An inductive sensor on a lift's column detects a passing steel flag. This part fixes the sensor to the column. Datum: x 0 at the sensor's front face, y 0 on the column's side, z 0 at the sensor's middle; mm.

1. Column: M3 threads at x -16, z ±17.5. Behind each sensor screw it has a pocket 1.5 deep.
2. Sensor: 16 (x) by 28 (z), 10 thick. Two M3 x 14 screws with 0.5 washers pass through it at x -4, z -10.5 and x -12, z 10.5.
3. Its sensing spot, 7 across, is centred in the thickness. The flag covers y 1 to 13 and must cover the whole spot.
4. The flag may pass as near as x 0.5.
5. Cord plug below the sensor: a 10 mm nut on the sensor's centre line, from z -15.5 down, turned by hand.
6. Dry room air; 200 a year.

Column and sensor have different hole patterns, and a flat plate joins them. It is laser cut from 304, drilled and tapped in a jig, tumbled and passivated.

- **Thickness, 3:** the sensor's M3 screws get six turns of thread, and their tips come out 0.5 into the column's pockets. The sensing spot then lies at y 4.5 to 11.5, inside the flag's 1 to 13. A 5 thick plate would push it out to 13.5.
- **Height, 43:** the column's screws sit above and below the 28 high sensor, and their heads clear it by about 0.6.
- **Front edge:** flush with the sensor's face, so the flag passes it with at least 0.5.
- **Relief, 6 wide and 7.5 up from the lower edge:** the plug's nut has a radius of 5 and its axis lies 5 from the plate, so on a full plate it would rub. Over the relief it turns freely.

The part in build123d (millimetres):

```python
"""Sensor plate."""

from build123d import *

CLEAR = {2: 2.2, 3: 3.4, 4: 4.5, 5: 5.5, 6: 6.6}
SENSOR_D = 16
SENSOR_H = 28
SENSOR_HOLES = [(-SENSOR_D / 2 - side * 4, side * 10.5) for side in (-1, 1)]
SENSOR_PLUG_X = -SENSOR_D / 2
SENSOR_PLATE_W, SENSOR_PLATE_H, SENSOR_PLATE_R = 20, 43, 2
SENSOR_PLATE_T = 3  # it brings the whole sensing face before the flag
SENSOR_RELIEF_W = 6  # in the plate behind the plug's nut, which turns clear of it
SENSOR_PLATE_HOLES = [(-16, z) for z in (-17.5, 17.5)]


def span(u0, u1, v0, v1, radius=0, mode=Mode.ADD):
    """A rectangle between two corners, in the sketch that is open."""
    with Locations(((u0 + u1) / 2, (v0 + v1) / 2)):
        if radius:
            RectangleRounded(abs(u1 - u0), abs(v1 - v0), radius, mode=mode)
        else:
            Rectangle(abs(u1 - u0), abs(v1 - v0), mode=mode)


with BuildPart() as plate:
    with BuildSketch(Plane.XZ):
        span(-SENSOR_PLATE_W, 0, -SENSOR_PLATE_H / 2, SENSOR_PLATE_H / 2, SENSOR_PLATE_R)
        with Locations(*SENSOR_PLATE_HOLES):
            Circle(CLEAR[3] / 2, mode=Mode.SUBTRACT)
        with Locations(*SENSOR_HOLES):
            Circle(3 / 2, mode=Mode.SUBTRACT)
        with Locations((SENSOR_PLUG_X, -SENSOR_PLATE_H / 2)):
            SlotOverall(SENSOR_PLATE_H - SENSOR_H, SENSOR_RELIEF_W, rotation=90, mode=Mode.SUBTRACT)
    extrude(amount=-SENSOR_PLATE_T)

result = plate.part
```
